- Purpose: carries an electric cylinder's thrust from piston to tool, and covers the ball screw as it retracts. Datum: the piston's front face, z forward.
- Piston: M27 × 1.5 thread from the face back to z −13, then a 25 mm pilot bore from −16 to −23. A set screw at −19.5 locks the joint.
- Screw: 16 mm across, inside. A guide ring of 19.85 mm on its end works between z −19 and 77, and the screw's tip reaches z 81; both come up to 5.5 mm further forward as the rear end stop gives.
- Bush and wiper: for a 30 f7 sliding surface, in dust.
- Tip: z 131. A steel plug there holds the tool: M24 × 1.5 thread, head 25.9 × 5 mm, 38 mm long overall.
- Loads: 5 kN push or pull, 80 N m, and a 5 kg tool unsupported.
- 1,200 a year.

The screw needs room inside, so the rod starts as C45 tube, which saves drilling a solid bar. It is ground and hard-chromed, 0.02 mm a side over 29.92 mm, to give the bush and wiper a hard, smooth 30 f7 surface.

The 20 H8 bore is the guide ring's track. It is reamed in the chucking that cuts the 24.97 mm pilot, so the track runs true to the piston. The M27 thread pulls a shoulder against the piston's face. The pilot behind it does the centring and gives the set screw a plain surface.

The weakest section is the thread relief, 24.6 mm outside and 20 mm inside. Its 161 mm² carries 5 kN at 31 MPa. At the tip the bore opens to an M24 × 1.5 thread and a 26 mm recess, 5 mm deep, for the plug's head. A 1 mm chamfer leads the rod into the wiper.

CAD program (build123d, mm):

```python
"""Rod. Its origin is its rear end, 22.5 mm behind the piston's front face; z runs forward."""

from build123d import *

OVERTRAVEL = 3
EDGE = 0.5  # edge break and lead-in
SEAM = 0.3  # small edge break
FINE = 1.5  # pitch of the piston and plug threads; the first is under a diameter long, and bears less than 30 MPa of shear at 5 kN
ADAPTER_L = 78
BLOCK_L = 32
BLOCK_FRONT = 8
BARREL_L = 180
FLANGE_T = 17
REAR_BUMPER = (19, 27.8, 11)
BUMPER_SEAT = 2
NUT_FLANGE_T = 10
PISTON_L = 54
ROD_PILOT = 25
ROD_D, ROD_OUT, ROD_CHAMFER = 29.92, 18, 1  # 30 f7 with 0.02 of hard chrome a side
ROD_BORE, ROD_THREAD, ROD_NOSE_L, ROD_SHOULDER, ROD_RELIEF = 20, 27, 9, 22.5, 3  # the bore is H8, true to the pilot
ROD_NOSE = ROD_PILOT - 0.03
PLUG_HEAD = 26
PLUG_HEAD_L = 5
PLUG_THREAD = 24
ROD_TAPPED, ROD_CORE_L = 35, 39
UNDERCUT = 2.4  # a thread relief lies this much under the major diameter
X_BLOCK = ADAPTER_L
X_BARREL = X_BLOCK + BLOCK_L
X_FLANGE = X_BARREL + BARREL_L
X_TIP = X_FLANGE + FLANGE_T + ROD_OUT
X_REAR_BUMPER = X_BARREL + BLOCK_FRONT - BUMPER_SEAT
X_NUT = X_REAR_BUMPER + REAR_BUMPER[2] + OVERTRAVEL
X_PISTON = X_NUT + NUT_FLANGE_T
X_ROD = X_PISTON + PISTON_L - ROD_SHOULDER
ROD_L = X_TIP - X_ROD


def half_section(points):
    """The face that a round piece is revolved from: (diameter, z) points."""
    with BuildSketch(Plane.XZ) as section:
        with BuildLine():
            Polyline([(d / 2, z) for d, z in points], close=True)
        make_face()
    return section.sketch


relief, under, head = ROD_SHOULDER - ROD_RELIEF, ROD_THREAD - UNDERCUT, ROD_L - PLUG_HEAD_L
core = PLUG_THREAD - FINE
with BuildPart() as rod:
    revolve(half_section([
        (ROD_BORE + 2 * EDGE, 0), (ROD_NOSE - 2 * EDGE, 0), (ROD_NOSE, EDGE), (ROD_NOSE, ROD_NOSE_L), (ROD_THREAD, ROD_NOSE_L + 1), (ROD_THREAD, relief),
        (under, relief), (under, ROD_SHOULDER), (ROD_D, ROD_SHOULDER), (ROD_D, ROD_L - ROD_CHAMFER), (ROD_D - 2 * ROD_CHAMFER, ROD_L),
        (PLUG_HEAD + 2 * SEAM, ROD_L), (PLUG_HEAD, ROD_L - SEAM), (PLUG_HEAD, head), (PLUG_THREAD, head), (PLUG_THREAD, ROD_L - ROD_TAPPED),
        (core, ROD_L - ROD_TAPPED), (core, ROD_L - ROD_CORE_L), (ROD_BORE, ROD_L - ROD_CORE_L), (ROD_BORE, EDGE)]), Axis.Z)

result = rod.part
```
